- Cross-wall of a racing quadcopter's fuselage. It joins the four arm spars, carries the battery and hangs the circuit boards.
- Datum: fuselage axis, angles from +x.
- Fuselage: pilots of 39.5 mm radius; M3 inserts above at 35 mm radius, at 30, 120, 210 and 300 degrees; a 3 mm key at 21 degrees, reaching in to 36.7 mm. The hull's bore is about 42 mm in radius.
- Spars: 5 mm thick, bearing from below on the diagonals, M2.5 screws at 27 and 33 mm.
- Boards: four M3 studs on a 30.5 mm square, turned by -18 degrees.
- Must pass: a 25 x 12 mm power plug near 82 degrees, and cables near 0, 69, 159, 249, 270 and 339 degrees. Cooling air passes too.
- Battery: 60 N down at (-10, ±10) and (26, 0).
- Rotors: 20 N up at 140 mm radius on each spar, shared with the bonded arms.
- 200 a year.

Everything here lies in one plane, so I laser-cut it from 2 mm 6061-T6 and anodise it. Holes and outline then come from one cut with no tooling.

The disc is 78.6 mm across, 0.2 mm clear of the pilots a side. A 3.4 mm slot over the key fixes its angle, which matters because eight spar screws must line up.

Four notches leave a tab on each diagonal, where spar screws and fuselage screw sit close together and thrust has a short way to the hull. Three notches stop at 29.5 mm radius, which keeps metal under the battery's support at 26 mm. The fourth goes in to 24.5 mm, because at 29.5 mm the 25 x 12 mm plug would not fit between plate and hull. An 18 mm hole in the middle lets air through.

How much of the arms' moment reaches this thin plate depends on the bond, so the joint needs a pull test.

CAD program (OpenSCAD, mm):

```openscad
// Main bulkhead.

$fn = 96;
RIM_FN = 360;

PLAY = 0.2;   // a side at printed faces: where a piece is pushed in once or bonded
SLIDE = 0.3;  // and where it slides
M25_CLEAR = 2.9;
M3_CLEAR = 3.4;
ARM_ANGLES = [225, 315, 45, 135];
SPAR_SCREW_R = [27, 33];
PLATE_T = 2;
MAIN_R = 39.3;
MAIN_WINDOW = 18;
MAIN_SCREW_R = 35;
MAIN_BOSS_ANGLE = 30;
NOTCH_ANGLE = 55;
NOTCH = [50, 29.5];  // arc, radius
POWER_NOTCH = [54, 24.5];
KEY_ANGLE = 21;
KEY_W = 3;
KEY_R = 36.7;
STACK_PITCH = 30.5;
STACK_TURN = -18;
RIM_FILLET = 1.5;

function polar(r, angle) = [r * cos(angle), r * sin(angle)];

STACK_HOLES = [for (angle = ARM_ANGLES) polar(STACK_PITCH / sqrt(2), angle + STACK_TURN)];
MAIN_HOLES = [for (k = [0:3]) polar(MAIN_SCREW_R, MAIN_BOSS_ANGLE + 90 * k)];
SPAR_HOLES = [for (angle = ARM_ANGLES, r = SPAR_SCREW_R) polar(r, angle)];


module notch(arc, r) {
    difference() {
        polygon([[0, 0], polar(2 * MAIN_R, 0), polar(2 * MAIN_R, arc)]);
        circle(r, $fn = RIM_FN);
    }
}

// The main bulkhead's rim, with four notches for the cables and the cooling air.
module main_outline() {
    notches = [POWER_NOTCH, NOTCH, NOTCH, NOTCH];
    // inner corners, then outer corners
    offset(r = -RIM_FILLET) offset(delta = RIM_FILLET)
        offset(r = RIM_FILLET) offset(delta = -RIM_FILLET)
            difference() {
                circle(MAIN_R, $fn = RIM_FN);
                for (k = [0:3])
                    rotate(NOTCH_ANGLE + 90 * k)
                        notch(notches[k][0], notches[k][1]);
            }
}

module holes(points, d) {
    for (p = points)
        translate(p) circle(d = d);
}

linear_extrude(PLATE_T)
    difference() {
        main_outline();
        circle(d = MAIN_WINDOW);
        holes(concat(STACK_HOLES, MAIN_HOLES), M3_CLEAR);
        holes(SPAR_HOLES, M25_CLEAR);
        rotate(KEY_ANGLE)
            translate([KEY_R - SLIDE, -KEY_W / 2 - PLAY])
                square([KEY_W + 2, KEY_W + 2 * PLAY]);
    }
```
